This is the main plate of a quadcopter frame: four arms are clamped under it and the electronics stand on it. Positions are in mm from the frame's centre, x forward, y left.

- Arms lie at 48.7 degrees to x, about 16 mm wide. Each motor lifts 20 N at 203 mm from the centre.
- M3 screws from below need threads here: four on a 30.5 mm square, four at (±29.4, ±33.4), tightened to 0.6 N m.
- Standoffs, 5 mm wide, each on an M3 screw: (96.5, ±17.5), (±33.75, ±17.5), (-99.75, ±11).
- Video unit, 33.5 mm square, centred at x -59.75: M2 on a 25.5 mm square, air from below. The bay also takes 20 mm (M2) and 30.5 mm (M3) boards.
- Two upright plates, 2 mm thick, at y ±(11.5 to 13.5), hold the camera between them and stand in the deck from x 98 to 104.5.
- Stay 5 mm clear of 254 mm propellers centred at (±134, ±152.5).
- Outdoor use; 500 a year.

Everything here is a hole position in a flat plate, so I drill and rout it from 2.5 mm carbon fibre sheet: T700 in epoxy, with 0/90 plies along x. At full throttle the two front motors bend the waist with 2 x 20 x 134 = 5,360 N mm. Its section at x 0 is 35 mm wide with both windows taken off, so if the deck bore this alone it would see about 150 MPa. Phenolic laminate breaks at 100 to 135 MPa, carbon at some 600. Carbon conducts, so bare boards must stand on insulating spacers.

The plate is too thin to tap for M3, so the eight clamping screws get 4.2 mm seats for press nuts. At 0.6 N m each pulls about 1,000 N, or 135 MPa under a 5.2 mm flange; the sheet takes that, but the screws will want retightening. The ears reach 50 mm from the centre, past the outer screws, which shortens each arm's free length to 153 mm.

The 30.5 mm board pattern sits further aft, at x -66.25. On the video unit's own centre its rear holes would break through the plate's narrow edge; here they fall where the tail widens. A diamond window under the unit lets air in, and further windows save mass. The slots for the upright plates are 2.3 mm wide, with round reliefs in the corners so that square-edged tabs seat.

The model, in FreeCAD:

```python
"""Deck."""

import math
import FreeCAD as App
import Part
from FreeCAD import Vector

M3_CLEAR, M2_CLEAR = 3.2, 2.2
NUT_SEAT_D = 4.2
PLATE_T = 2.5
ARM_ANGLE = 48.7
STACK = 30.5  # flight stack, 30.5 x 30.5 M3
EAR_SCREW_R = 44.5
POST_Y, MID_POST_X, NOSE_POST_X = 17.5, 33.75, 96.5
TAIL_POST_X, TAIL_POST_Y = -99.75, 11
CORNER_R = 1
TAIL_END = [(-77, 16.2, 2), (-81.5, 18.6, 2), (-102.5, 14.6, 2), (-105.2, 8, 1.5)]
TAIL_WINDOW = [(-92, 3.4), (-73, 3.4), (-79.5, 10.5), (-92, 7.7)]
EAR = [(39.3, 32, 1.5), (28, 42.4, 1), (8, 23.2, 4)]
WAIST_WINDOW = [(-5.8, 19.7), (0, 13.3), (5.8, 19.7)]
DECK_NOTCH = (100.5, 8, 2)  # under the camera
DECK_NOSE = [DECK_NOTCH, (107.3, 9, 1.5), (106.5, 17.7, 1.5), (92.8, 21.9, 2), (87, 16.2, 3), (61, 16.2, 2), (59, 17.7, 2)]
DECK_FLANK = [(41, 18.7, 3), (35.5, 23.5, 3), (35.2, 27.3, 3)]
DECK_CHEVRON = [(55.3, 9.6), (65.8, 9.6), (72.4, 3), (60.3, 3)]
DECK_CHEVRON_PITCH = 24.5
DECK_NOSE_WINDOW = [(33.5, 3), (47.6, 3), (41, 9.8), (33.5, 8)]
DECK_DIAMOND = [(-45.2, 0), (-37.5, -4.2), (-29.8, 0), (-37.5, 4.2)]
DECK_VENT_X = -22.25  # a second diamond further aft cools the video unit
VIDEO_X, VIDEO_PATTERN, SMALL_PATTERN = -59.75, 25.5, 20  # video bay: 25.5 and 20 square M2, 30.5 square M3
LARGE_PATTERN_X = -66.25
CHEEK_Y, CHEEK_T, RELIEF_D = 11.5, 2, 1.5
TAB_PLAY, TAB_SIDE_PLAY = 0.1, 0.15  # each side; the sheet may be 0.2 over its thickness
DECK_TAB = (98, 104.5)  # over the fillets at its root


def turned(x, y, angle):
    c, s = math.cos(math.radians(angle)), math.sin(math.radians(angle))
    return x * c - y * s, x * s + y * c


def square(x, side):
    return [(x + i * side / 2, j * side / 2) for i in (1, -1) for j in (1, -1)]


def other_side(corners):
    return [(x, -y, *r) for x, y, *r in reversed(corners)]


def other_end(corners):
    return [(-x, y, *r) for x, y, *r in reversed(corners)]


def whole(half):
    return half + other_side([corner for corner in half if corner[1]])


def pairs(windows):
    return [*windows, *map(other_side, windows)]


def shifted(corners, dx):
    return [(x + dx, y, *r) for x, y, *r in corners]


def outline(loop):
    """Face within straight edges and round corners."""
    corners = [(*corner, CORNER_R)[:3] for corner in loop]
    points = [Vector(x, y, 0) for x, y, r in corners]
    arcs = []
    for i, (x, y, r) in enumerate(corners):
        point = points[i]
        back = (points[i - 1] - point).normalize()
        ahead = (points[(i + 1) % len(points)] - point).normalize()
        half_angle = back.getAngle(ahead) / 2
        setback = r / math.tan(half_angle)
        middle = (back + ahead).normalize() * (r / math.sin(half_angle) - r)
        arcs.append((point + back * setback, point + middle, point + ahead * setback))
    edges = []
    for arc, following in zip(arcs, arcs[1:] + arcs[:1]):
        edges.append(Part.Arc(*arc).toShape())
        edges.append(Part.LineSegment(arc[2], following[0]).toShape())
    return Part.Face(Part.Wire(edges))


def tab_slots(tab):
    """Slots for the camera plates' tabs, with a relief in each corner."""
    length, width = tab[1] - tab[0] + 2 * TAB_PLAY, CHEEK_T + 2 * TAB_SIDE_PLAY
    r = RELIEF_D / 2
    slots = []
    for side in (1, -1):
        x, y = sum(tab) / 2, side * (CHEEK_Y + CHEEK_T / 2)
        x0, x1 = x - length / 2, x + length / 2
        y0, y1 = y - width / 2, y + width / 2
        edges = [
            Part.Arc(Vector(x0, y0, 0), Vector(x0 + r, y0 - r, 0), Vector(x0 + 2 * r, y0, 0)),
            Part.LineSegment(Vector(x0 + 2 * r, y0, 0), Vector(x1 - 2 * r, y0, 0)),
            Part.Arc(Vector(x1 - 2 * r, y0, 0), Vector(x1 - r, y0 - r, 0), Vector(x1, y0, 0)),
            Part.LineSegment(Vector(x1, y0, 0), Vector(x1, y1, 0)),
            Part.Arc(Vector(x1, y1, 0), Vector(x1 - r, y1 + r, 0), Vector(x1 - 2 * r, y1, 0)),
            Part.LineSegment(Vector(x1 - 2 * r, y1, 0), Vector(x0 + 2 * r, y1, 0)),
            Part.Arc(Vector(x0 + 2 * r, y1, 0), Vector(x0 + r, y1 + r, 0), Vector(x0, y1, 0)),
            Part.LineSegment(Vector(x0, y1, 0), Vector(x0, y0, 0)),
        ]
        slots.append(Part.Face(Part.Wire([edge.toShape() for edge in edges])))
    return slots


def holes(places, diameter):
    return [Part.makeCylinder(diameter / 2, PLATE_T, Vector(x, y, 0)) for x, y in places]


STACK_SCREWS = square(0, STACK)
EAR_SCREWS = [turned(EAR_SCREW_R, 0, angle) for angle in (ARM_ANGLE, -ARM_ANGLE, 180 - ARM_ANGLE, 180 + ARM_ANGLE)]
POSTS = [(x, side * y) for x, y in ((NOSE_POST_X, POST_Y), (MID_POST_X, POST_Y), (-MID_POST_X, POST_Y), (TAIL_POST_X, TAIL_POST_Y)) for side in (1, -1)]
VIDEO_SCREWS = square(VIDEO_X, VIDEO_PATTERN)

waist = DECK_FLANK + EAR
windows = pairs([TAIL_WINDOW, WAIST_WINDOW, DECK_NOSE_WINDOW, DECK_CHEVRON, shifted(DECK_CHEVRON, DECK_CHEVRON_PITCH)])
windows += [DECK_DIAMOND, shifted(DECK_DIAMOND, DECK_VENT_X)]
up = Vector(0, 0, PLATE_T)

deck = outline(whole(DECK_NOSE + waist + other_end(waist) + TAIL_END)).extrude(up)
deck = deck.cut([outline(window).extrude(up) for window in windows])
deck = deck.cut([slot.extrude(up) for slot in tab_slots(DECK_TAB)])
deck = deck.cut(
    holes(STACK_SCREWS + EAR_SCREWS, NUT_SEAT_D)
    + holes(POSTS + square(LARGE_PATTERN_X, STACK), M3_CLEAR)
    + holes(VIDEO_SCREWS + square(VIDEO_X, SMALL_PATTERN), M2_CLEAR)
)

result = deck
Part.show(result)
```
